A valve handle turns inside this fixed sleeve, which must lock it at 0, 45 and 90° against 10 N m and stop it at both ends of the swing. Heights are from the pipe axis, along the vertical stem: the valve body offers a flat at 37.5 mm on two plates 19.6 mm thick together, with a 10.85 mm stem rising between them and screw heads below 29 mm; the handle's hub is 24.93 mm across from 40 to 71.5 mm, its 10 mm rod leaves at 62 mm, along the pipe when open and swinging 90° clockwise seen from above, and opposite the rod a sprung 6.97 mm nose comes out, parallel from 12 to 13.5 mm off the stem axis and then tapering. At 45° only, a key must reach a screw in the hub on the nose side at 46.5 mm; the 3,000 made a year are hosed down with mild cleaners.

All features sit round one axis, so the sleeve is turned from 304 bar, then milled and drilled. It is 30 mm outside with a 25 mm bore for the hub.

A notch 19.68 mm wide lets the feet reach 4.5 mm down both sides of the plates. Each foot bears along about 22 mm, so torque passes into the body without screws. A 2 mm floor with a 13 mm stem hole ties the feet together.

Three 7 mm holes at 62 mm take the nose. At 10 N m it presses with about 780 N on its 1.5 mm parallel length, or 75 MPa, which 304 bears. Countersinks ease the outer edges.

The rod runs in a 10.2 mm slot across from the holes. Its round ends stop the rod 0.4° past the locked positions, and its sides keep the sleeve from lifting. A fourth 7 mm hole, at 46.5 mm and 45°, admits the key.

The part in OpenSCAD (millimetres):

```openscad
// Index sleeve. Stem axis on Z, origin on the pipe axis.

$fn = 96;

EDGE = 0.4;  // edge break
BODY_D = 78;
PLATE_T = 9.8;
SLEEVE_D = 30;
SLEEVE_BORE = 25;
SLEEVE_FOOT = 33;
SLEEVE_TOP = 71;
NOTCH_W = 2 * PLATE_T + 0.08;
NOTCH_Z = 37.5;  // the notch sits on a flat on the body's rim
FLOOR_TOP = 39.5;  // a floor ties the feet together against the handle's torque
FLOOR_HOLE = 13;
ROD_Z = 62;
SET_Z = 46.5;
SWING = 90;
LOCK_ANGLES = [0, -SWING / 2, -SWING];
KEY_ANGLE = LOCK_ANGLES[1];  // the lower hole lets a key reach the set screw with the valve locked half open
LOCK_HOLE = 7;
LOCK_SINK = 8.6;
SLOT_W = 10.2;
eps = 0.01;

// Turns the children's z outward at the angle, from the stem axis at height z.
module radial(angle, z) {
    translate([0, 0, z]) rotate([0, 90, angle]) children();
}

module blank() {
    r = SLEEVE_D / 2;
    rotate_extrude()
        polygon([
            [0, SLEEVE_FOOT],
            [r - EDGE, SLEEVE_FOOT],
            [r, SLEEVE_FOOT + EDGE],
            [r, SLEEVE_TOP - EDGE],
            [r - EDGE, SLEEVE_TOP],
            [0, SLEEVE_TOP]
        ]);
}

// slot for the rod; its round ends are the stops
module rod_slot() {
    translate([0, 0, ROD_Z])
        rotate([0, 0, 180 - SWING])
            rotate_extrude(angle = SWING)
                translate([SLEEVE_D / 2, 0])
                    square(SLOT_W, center = true);
    for (angle = [180, 180 - SWING])
        radial(angle, ROD_Z) cylinder(d = SLOT_W, h = SLEEVE_D);
}

// Countersunk at 90 degrees from the sleeve's outside.
module lock_hole() {
    translate([0, 0, SLEEVE_D / 4])
        cylinder(d = LOCK_HOLE, h = SLEEVE_D / 4 + eps);
    translate([0, 0, (SLEEVE_D - LOCK_SINK) / 2])
        cylinder(r1 = 0, r2 = LOCK_SINK / 2 + eps, h = LOCK_SINK / 2 + eps);
}

difference() {
    blank();
    translate([0, 0, FLOOR_TOP])
        cylinder(d = SLEEVE_BORE, h = SLEEVE_TOP - FLOOR_TOP + eps);
    translate([0, 0, SLEEVE_FOOT - eps])
        cylinder(d = FLOOR_HOLE, h = FLOOR_TOP - SLEEVE_FOOT + 2 * eps);
    translate([-NOTCH_W / 2, -BODY_D / 2, 0])
        cube([NOTCH_W, BODY_D, NOTCH_Z]);
    rod_slot();
    for (angle = LOCK_ANGLES)
        radial(angle, ROD_Z) lock_hole();
    radial(KEY_ANGLE, SET_Z) lock_hole();
}
```
